A roller conveyor's chain is driven by a gear motor low down at one end. Design what holds that motor.

Measure along the conveyor from its end, and up from the floor. The part is welded to the outer faces of a steel leg, 0 to 50 along, and of a side channel whose lower edge is 370 up; both faces lie in one plane. The channel opens outward, so there is only the edge of its 5 mm flange to weld to. The motor sits outside. It has four M8 threads, 16 deep, on a 95 circle and a 35 mm shaft, which passes inward to a chain 70 mm inside that plane.

With a new chain the shaft is 200 along and 190 up. As the chain wears, the motor must go down by 40. The chain pulls upward with 3.9 kN, 7.7 at starting. A guard's two M6 posts stand at 85 along, 150 up, and 325 along, 310 up. The guard boxes in the sprocket from the inside, 51 to 353 along and from 96 up; its side toward the motor is open, and the part must close it. One per conveyor, 200 a year.

The motor has to slide, so the holes become slots, and slots cost nothing extra on a laser. The part is a flat plate of 8 mm S235, 355 long, from 90 to 375 up. It overlaps the channel by 5 mm for the weld and lies against the full width of the leg. It also reaches past the guard's walls, and so closes the guard's open side.

Four slots 9 wide take the M8 screws, and one 40 wide lets the shaft through. All run 40 below the starting position, and 5 above it so that a new chain can be hung on easily. Lowering the motor by 40 takes up about 75 mm of chain, or nearly six pitches. After that, links come out.

Only friction keeps the motor from creeping up its slots. Four M8 screws clamp with about 25 kN each, which at a friction of 0.12 holds 12 kN against the 7.7. That needs hardened washers under the heads, 23 across and 4 thick. A bare 13 mm head rests on only 26 mm² beside its slot; at 960 N/mm² it would sink into S235, which bears about 490. Some 13 kN would be left in each screw, and the four would hold 6 kN, less than the chain pulls at starting. The washers bring the pressure down to about 120 N/mm². With them the screws are 25 long, and go 13 mm into the motor. The guard's posts screw into M6 threads in the plate.

The model, in FreeCAD:

```python
"""Drive plate. Carries the gearmotor."""

import math
import FreeCAD as App
import Part
from FreeCAD import Vector


def polar(r, angle, about=(0, 0)):
    return (about[0] + r * math.cos(math.radians(angle)), about[1] + r * math.sin(math.radians(angle)))


CLEAR = {3: 3.4, 4: 4.5, 5: 5.5, 6: 6.6, 8: 9, 10: 11, 12: 13.5, 16: 17.5, 20: 22}


def circle_of(count, pcd, start=0, about=(0, 0)):
    return [polar(pcd / 2, start + 360 * k / count, about) for k in range(count)]


def oblong(x0, y0, x1, y1, height):
    """An upright slot with round ends."""
    r = (x1 - x0) / 2
    a, b = Vector(x1, y0 + r, 0), Vector(x1, y1 - r, 0)
    c, d = Vector(x0, y1 - r, 0), Vector(x0, y0 + r, 0)
    wire = Part.Wire([
        Part.LineSegment(a, b).toShape(),
        Part.Arc(b, Vector(x0 + r, y1, 0), c).toShape(),
        Part.LineSegment(c, d).toShape(),
        Part.Arc(d, Vector(x0 + r, y0, 0), a).toShape(),
    ])
    return Part.Face(wire).extrude(Vector(0, 0, height))


CONVEYOR_LENGTH = 6000
DRIVE_AT = (200, 190)
TROUGH_Y = (355, CONVEYOR_LENGTH - 5)
TAKE_UP = 40
DRIVE_POSTS = [(85, 150), (325, 310)]
THICKNESS = 8

plate = Part.makeBox(TROUGH_Y[0], 375 - 90, THICKNESS, Vector(0, 90, 0))
corner = Vector(TROUGH_Y[0], 90, THICKNESS / 2)
plate = plate.makeFillet(8, [e for e in plate.Edges if e.CenterOfMass.distanceToPoint(corner) < 1e-3])

cutouts = [
    oblong(x - d / 2, y - d / 2 - TAKE_UP, x + d / 2, y + d / 2 + 5, THICKNESS)
    for d, points in ((CLEAR[8], circle_of(4, 95, 45, DRIVE_AT)), (40, [DRIVE_AT]))
    for x, y in points
]

# guard posts, M6
holes = [Part.makeCylinder(6 / 2, THICKNESS, Vector(x, y, 0)) for x, y in DRIVE_POSTS]

result = plate.cut(cutouts + holes)
Part.show(result)
```
